- Sliding pawl that links a key plug to the ratchet on a window winder's spindle. 60,000 a year; damp.
- Datum: the plug's axis. x runs along the sill, negative toward the spindle; y up the sloping face.
- Plug: round, 13 mm, with a flat 2 mm deep that faces +x when locked. The part must then move 2 mm toward the spindle, and be held clear otherwise.
- Ratchet: centre x = -86.2, 12.4 mm across, 11 teeth 1.4 mm deep. Locked, a tooth presses toward -y with 364 N. Turned the other way, its sloped flanks must push the part back.
- Channel: y from -10.45 to 3.4, 2.45 mm thick. Supports against -y at x = -75.5 and -19.5.
- Spring: 3.7 mm inside, pushing toward -x with about 3 N, from a fixed wall at x = 26.4.

Plug and ratchet are 86 mm apart, and everything between them lies in one plane, so a single flat blank does the job: 2 mm thick, 13.4 mm high and about 101 mm long.

At the plug an opening from above leaves a hook on the +x side. It rests on the round and drops 2 mm when the flat comes round. Behind it, a finger 2.4 mm wide goes inside the spring, with the spring's end on the hook's shoulder.

The pawl has a level upper side for the steep flanks and a 45° underside, by which the sloped flanks lift it. Held clear, its rounded tip stays 0.74 mm off the ratchet. Locked, 364 N puts 101 MPa of shear on its 1.8 × 2 mm root, and the support, its middle then 6 mm behind the tip, takes the load before the long body bends.

That edge must not wear or burr, so the material is 420 stainless, blanked soft, then hardened and tumbled. A long slot lies between the two supports.

CAD program (FreeCAD, mm):

```python
"""Lock plate. About the plug's axis: a finger for the spring, a hook round the cam, and the pawl at the far end."""

from math import pi, radians, sin
import FreeCAD as App
import Part
from FreeCAD import Vector

TILT = 30
END_PLAY = 0.4
PITCH = 12.7
CHAIN_X = -107.3
SPROCKET_TEETH, PINION_TEETH, IDLER_TEETH, STARTS = 5, 16, 15, 4
MODULE = 1.25
RATCHET_R = 6.2
LOCK_X = 23.5
PLUG_D = 13
PLATE_T = 2
PLATE_TOP = 3
PLATE_FOOT = -10.4
PLATE_RIBS = (-52, 4)
HOOK_W, FINGER_W, FINGER_L = 4, 2.4, 11
WRAP_R = PITCH / 2 / sin(pi / SPROCKET_TEETH)
WORM_R = STARTS * MODULE / sin(radians(TILT)) / 2
SPROCKET_X = CHAIN_X + WRAP_R
IDLER_X = SPROCKET_X + (PINION_TEETH + IDLER_TEETH) * MODULE / 2
WORM_X = IDLER_X + IDLER_TEETH * MODULE / 2 + WORM_R


def rounded(points, thickness):
    """A plate from (x, y, corner radius)."""
    outline = [Vector(x, y, 0) for x, y, radius in points]
    body = Part.Face(Part.makePolygon(outline + outline[:1])).extrude(Vector(0, 0, thickness))
    for x, y, radius in points:
        corner = Vector(x, y, thickness / 2)
        edge = min(body.Edges, key=lambda e: e.CenterOfMass.distanceToPoint(corner))
        body = body.makeFillet(radius, [edge])
    return body


def slot2d(x, y, length, width, thickness):
    """A round-ended slot along X, centred on (x, y)."""
    half, radius = (length - width) / 2, width / 2
    a, b = Vector(x - half, y - radius, 0), Vector(x + half, y - radius, 0)
    c, d = Vector(x + half, y + radius, 0), Vector(x - half, y + radius, 0)
    wire = Part.Wire([
        Part.LineSegment(a, b).toShape(),
        Part.Arc(b, Vector(x + length / 2, y, 0), c).toShape(),
        Part.LineSegment(c, d).toShape(),
        Part.Arc(d, Vector(x - length / 2, y, 0), a).toShape(),
    ])
    return Part.Face(wire).extrude(Vector(0, 0, thickness))


r, pawl = PLUG_D / 2, WORM_X - LOCK_X + RATCHET_R + 0.45
end, finger, under = r + HOOK_W, FINGER_W / 2, -r - END_PLAY
plate = rounded([(end, PLATE_FOOT, 1), (end, -finger, 0.3), (end + FINGER_L, -finger, 1), (end + FINGER_L, finger, 1), (end, finger, 0.3),
                 (end, PLATE_TOP, 0.8), (r, PLATE_TOP, 0.8), (r, under, 1), (-r - 3, under, 1), (-r - 3, PLATE_TOP, 1),
                 (pawl + 2.3, PLATE_TOP, 0.8), (pawl + 2.3, 0, 0.5), (pawl, 0, 0.2), (pawl + 1.8, -1.8, 1), (pawl + 1.8, PLATE_FOOT, 0.5)],
                PLATE_T)
slot = slot2d((PLATE_RIBS[0] + PLATE_RIBS[1]) / 2 - LOCK_X, (PLATE_TOP + PLATE_FOOT) / 2, 42, 5.4, PLATE_T)

result = plate.cut(slot)
Part.show(result)
```
